- Closes the rear of a shaft encoder and carries its side connector. 4,000 a year.
- Datum: the rim's seat on the flange, and the shaft axis; heights rearward, connector towards −y.
- Spigot: 59.4 mm, 8.65 high; O-ring of 1.5 mm cord in a 57.1 mm groove at height 4.15.
- Two 4-40 screws, 28.6 long, 400 N each, enter posts at x ±24.8 whose tops are at 32.65.
- A 2.5 mm spring pin, 12 long, enters the flange 2.8 deep at (17.5, −28).
- Board: 56 mm across, rear face at 34.25; its wire plug reaches 41.6.
- Connector block: 38.1 square, centred at height 38.1, its inner face 31.5 from the axis; four 4-40 screws on a 26.97 square reach 4.7 deep, 200 N each. Nine 1 mm wires pass inside.
- Room: 57.2 high; clear of 8.5 mm bolt heads on a 52.4 square.
- Dust, 0 to 70 °C.

A closed shell with a side opening suits die casting in aluminium A380, drawn along the axis, with one slide for the connector's pad and its 22 mm window. The outside has 1° of draft and the inside 1.3°.

The mouth is bored to 59.5 mm, which squeezes the O-ring from 1.5 to 1.2 mm. A 30° lead-in keeps the rim from cutting it.

A round wall of about 2.5 mm is too thin for the connector's threads. The flat pad, 42.4 mm wide, stands proud of the curve at its sides and leaves at least 5 mm of metal at the four screws, enough for their 4.7 mm.

The cover screws start in recesses 3 mm deep at the rear. Cored guides lead them to within 3 mm of their posts, so they find the threads blind. The key pin is pressed into a thick corner of the pad, where it has about 2 mm of metal round it.

The part in FreeCAD (millimetres):

```python
"""Cover. Heights run rearward from the flange's mounting face, so the rim's seat is at 6.35."""

import math

import FreeCAD as App
import Part
from FreeCAD import Vector

STOCK = 0.4  # left on the castings where they are machined
SCREW_D = 2.845
CLEAR_D = 3.2
DRILL_DEPTH = 10.5
FLANGE_T = 6.35
CAST_R = 1
POST_R = 24.8
LUG_ANGLES = (0, 180)  # the posts for the cover screws
KEY_AT = (17.5, -28)
KEY_D = 2.5
KEY_L = 12
KEY_OUT = 2.8
COVER_D, COVER_Z, COVER_DRAFT, COVER_R = 63.5, 62, 1, 1.2
COVER_L = COVER_Z - FLANGE_T
ROOM_D, ROOM_DRAFT, COVER_WALL = 59, 1.3, 2.5
MOUTH_D, MOUTH_L, LEAD_IN, LEAD_IN_ANGLE = 59.5, 9.5, 0.5, 30
NOTCH_W, NOTCH_DEPTH, NOTCH_DRAFT = 11, 3, 5
GUIDE_W, GUIDE_Z, GUIDE_DRAFT = 7.5, 42, 2  # bosses that lead the screws to their posts
PAD_W, PAD_Y = 42.4, 31.5
WINDOW_D, WINDOW_DRAFT = 22, 5
CONNECTOR_Z = 44.45
SHELL_PITCH = 26.97

X, Y, Z = Vector(1, 0, 0), Vector(0, 1, 0), Vector(0, 0, 1)


def slope(degrees):
    return math.tan(math.radians(degrees))


def around(shape):
    """Copies of a shape at each of the cover screws' angles."""
    return [shape.rotated(Vector(0, 0, 0), Z, angle) for angle in LUG_ANGLES]


def polygon_face(points):
    return Part.Face(Part.makePolygon(points + points[:1]))


def turned(*outline):
    """A body of revolution about z from (radius, z) corners."""
    return polygon_face([Vector(r, 0, z) for r, z in outline]).revolve(Vector(0, 0, 0), Z, 360)


def slots(bottom, bottom_r, top, top_r):
    """Drafted slots that are round about the screws and run out through the side."""
    end = Part.makeCone(bottom_r, top_r, top - bottom, Vector(POST_R, 0, bottom), Z, 180)
    end = end.rotated(Vector(POST_R, 0, 0), Z, 90)
    run = polygon_face([
        Vector(POST_R, -bottom_r, bottom),
        Vector(POST_R, bottom_r, bottom),
        Vector(POST_R, top_r, top),
        Vector(POST_R, -top_r, top),
    ]).extrude(X * NOTCH_W)
    return around(end.fuse(run).removeSplitter())


def is_smooth(edge):
    """Whether an edge is where a slot's side runs tangent into its round end."""
    return abs(abs(edge.CenterOfMass.x) - POST_R) < 0.01


def cover_radius(z):
    return COVER_D / 2 - (z - FLANGE_T) * slope(COVER_DRAFT)


def notches(z, width):
    """The recesses for the screw heads, open to the side and to the rear, with their floors at z."""
    return slots(z, width / 2 - (COVER_Z - z) * slope(NOTCH_DRAFT), COVER_Z, width / 2)


def cover_room():
    """The inside of the cover, which follows the notches at an even wall, with the cored guides for the screws."""
    mouth, ceiling = FLANGE_T - STOCK, COVER_Z - COVER_WALL
    bore = ceiling - NOTCH_DEPTH - GUIDE_Z
    guides = slots(GUIDE_Z, GUIDE_W / 2, ceiling, GUIDE_W / 2 + (ceiling - GUIDE_Z) * slope(GUIDE_DRAFT))
    cores = around(
        Part.makeCone(CLEAR_D / 2 + bore * slope(GUIDE_DRAFT), CLEAR_D / 2, bore, Vector(POST_R, 0, GUIDE_Z))
    )
    room = turned(
        (0, mouth), (ROOM_D / 2, mouth), (ROOM_D / 2 - (ceiling - mouth) * slope(ROOM_DRAFT), ceiling), (0, ceiling)
    )
    room = room.cut(notches(ceiling - NOTCH_DEPTH, NOTCH_W + 2 * COVER_WALL)).cut(guides)
    edges = [edge for edge in room.Edges if edge.CenterOfMass.z > GUIDE_Z - 0.1 and not is_smooth(edge)]
    return room.makeFillet(CAST_R, edges).fuse(cores)


def cover_casting():
    """The cover as it leaves the die; a slide forms the pad and its window."""
    mouth, seat = FLANGE_T - STOCK, COVER_Z - NOTCH_DEPTH
    pad_rear = PAD_W / 2 - COVER_L * slope(COVER_DRAFT)
    pad = polygon_face([
        Vector(-PAD_W / 2, 0, mouth),
        Vector(PAD_W / 2, 0, mouth),
        Vector(pad_rear, 0, COVER_Z),
        Vector(-pad_rear, 0, COVER_Z),
    ]).extrude(Y * -(PAD_Y + STOCK))

    def is_rounded(edge):
        on_pad = edge.BoundBox.ZLength > COVER_L and edge.CenterOfMass.y < -PAD_Y / 2
        return on_pad or edge.CenterOfMass.z > seat - 0.1

    window = Part.makeCone(
        WINDOW_D / 2,
        WINDOW_D / 2 - DRILL_DEPTH * slope(WINDOW_DRAFT),
        DRILL_DEPTH,
        Vector(0, -PAD_Y - STOCK, CONNECTOR_Z),
        Y,
    )
    clearance = Part.makeCylinder(CLEAR_D / 2, 3 * NOTCH_DEPTH, Vector(POST_R, 0, COVER_Z - 3 * NOTCH_DEPTH))
    body = turned((0, mouth), (cover_radius(mouth), mouth), (cover_radius(COVER_Z), COVER_Z), (0, COVER_Z))
    body = body.fuse(pad).removeSplitter().cut(notches(seat, NOTCH_W))
    edges = [edge for edge in body.Edges if is_rounded(edge) and not is_smooth(edge)]
    return body.makeFillet(COVER_R, edges).cut(cover_room()).cut(around(clearance)).cut(window)


mouth = MOUTH_D / 2
# the rim and the pad are machined flat
machined = Part.makeBox(2 * COVER_D, 2 * COVER_D, COVER_D, Vector(-COVER_D, -PAD_Y, FLANGE_T))
# bore for the spigot, with a lead-in for the O-ring
spigot_bore = turned(
    (0, 0), (mouth + LEAD_IN, 0), (mouth, LEAD_IN / slope(LEAD_IN_ANGLE)), (mouth, MOUTH_L), (0, MOUTH_L)
).translated(Vector(0, 0, FLANGE_T))
key_hole = turned(
    (0, 0), (KEY_D / 2, 0), (KEY_D / 2, KEY_L - KEY_OUT), (0, KEY_L - KEY_OUT + KEY_D / 2 * slope(31))
).translated(Vector(*KEY_AT, FLANGE_T))
screw_holes = [
    Part.makeCylinder(SCREW_D / 2, DRILL_DEPTH, Vector(x, -PAD_Y, CONNECTOR_Z + z), Y)
    for x in (-SHELL_PITCH / 2, SHELL_PITCH / 2)
    for z in (-SHELL_PITCH / 2, SHELL_PITCH / 2)
]

result = cover_casting().common(machined).cut(spigot_bore).cut(key_hole).cut(screw_holes)
Part.show(result)
```
